An air cylinder has to push on work that lies well ahead of it, behind a fixed plate. This part carries the thrust from the rod to the work. Distances are from the front face of the rod's lock nut, which it is tightened against.
- The rod's M14 x 1.5 thread stands out 14 mm.
- With the rod in, the plate is 35.5 mm away; the 30 mm stroke brings it to about 5 mm. Its hole is 25 mm across, and the part must not touch it.
- The contact end must lie at least 86 mm away.
- A finished steel band, 16 mm inside, 20 mm outside and 6.3 mm long, has to sit flush on the front end without a fastener.
- All loads are along the axis, 2.2 kN at most, at the ends of the stroke.
- Indoors, with workshop dust.
- 3,000 a year.

Stress does not size this piece: around the thread, 2.2 kN on 160 mm² is 14 MPa. The M14 thread and the hole in the plate do. At 20 mm across there is 3 mm of wall outside the thread and 2.5 mm of clearance all round in the hole. Bright C45 bar of that size needs turning only at its ends, which keeps it cheap, and gives a strong thread.

The length is 97 mm, 11 mm more than the least reach. The thread is 16.5 mm deep, so the rod's 14 mm never bottoms and the nut can jam against the end face. The drilled hole goes on to 20 mm, to leave room for the tap.

A plain round bar would have nothing for a spanner to hold, and the nut would turn it along while being tightened. So it has two milled flats, 17 mm across, from 24 to 32 mm from the rear end: beyond the drill's point, which ends at 22.3 mm, and 3.5 mm short of the plate with the rod in. The bar keeps 293 mm² between them, more than around the thread.

At the front a spigot 6.3 mm long is turned to 16.04 mm. The band is pressed on with 0.04 mm of interference and ends flush with it, so most of the thrust goes through the solid bar.

The model, in CadQuery:

```python
"""Extension."""

import math
import cadquery as cq

EDGE = 0.2  # broken edge
LEAD = 0.5  # chamfer of the rear edge and of the thread's mouth
PRESS = 0.04  # interference of a press fit
ROD_THREAD = 14
ROD_PITCH = 1.5
EXTENSION_D, EXTENSION_L = 20, 97
EXTENSION_THREAD_DEPTH, EXTENSION_HOLE_DEPTH = 16.5, 20
FLATS, FLATS_Z, FLATS_L = 17, 24, 8  # for a spanner; beyond the drill's point, and short of the plate with the rod in
TIP_D = 16
TIP_L = 6.3


def step(d, z0, z1, rear=0.0, front=0.0):
    """One diameter of a contour from z0 to z1, chamfered at either end; a bore's chamfers are negative."""
    start = [(d - 2 * rear, z0), (d, z0 + abs(rear))] if rear else [(d, z0)]
    end = [(d, z1 - abs(front)), (d - 2 * front, z1)] if front else [(d, z1)]
    return start + end


EXTENSION_OUTSIDE = step(EXTENSION_D, 0, EXTENSION_L - TIP_L, rear=LEAD) + step(TIP_D + PRESS, EXTENSION_L - TIP_L, EXTENSION_L, front=EDGE)


def section(points):
    """A closed half section through (diameter, z) points."""
    return cq.Workplane("XZ").polyline([(d / 2, z) for d, z in points]).close()


def contour(points):
    """The half section between a turned contour and the axis."""
    return section([(0, points[0][1]), *points, (0, points[-1][1])])


def drill_point(d, angle=140):
    return d / 2 / math.tan(math.radians(angle / 2))


core = ROD_THREAD - ROD_PITCH
bore = section([(0, 0), *step(ROD_THREAD, 0, EXTENSION_THREAD_DEPTH, rear=-LEAD), *step(core, EXTENSION_THREAD_DEPTH, EXTENSION_HOLE_DEPTH),
                (0, EXTENSION_HOLE_DEPTH + drill_point(core))]).revolve(360, (0, 0, 0), (0, 1, 0))
flats = (
    cq.Workplane("XY", origin=(0, 0, FLATS_Z))
    .rarray(FLATS + EXTENSION_D, 1, 2, 1)
    .rect(EXTENSION_D, EXTENSION_D)
    .extrude(FLATS_L)
)
extension = contour(EXTENSION_OUTSIDE).revolve(360, (0, 0, 0), (0, 1, 0)).cut(bore).cut(flats)

result = extension
```
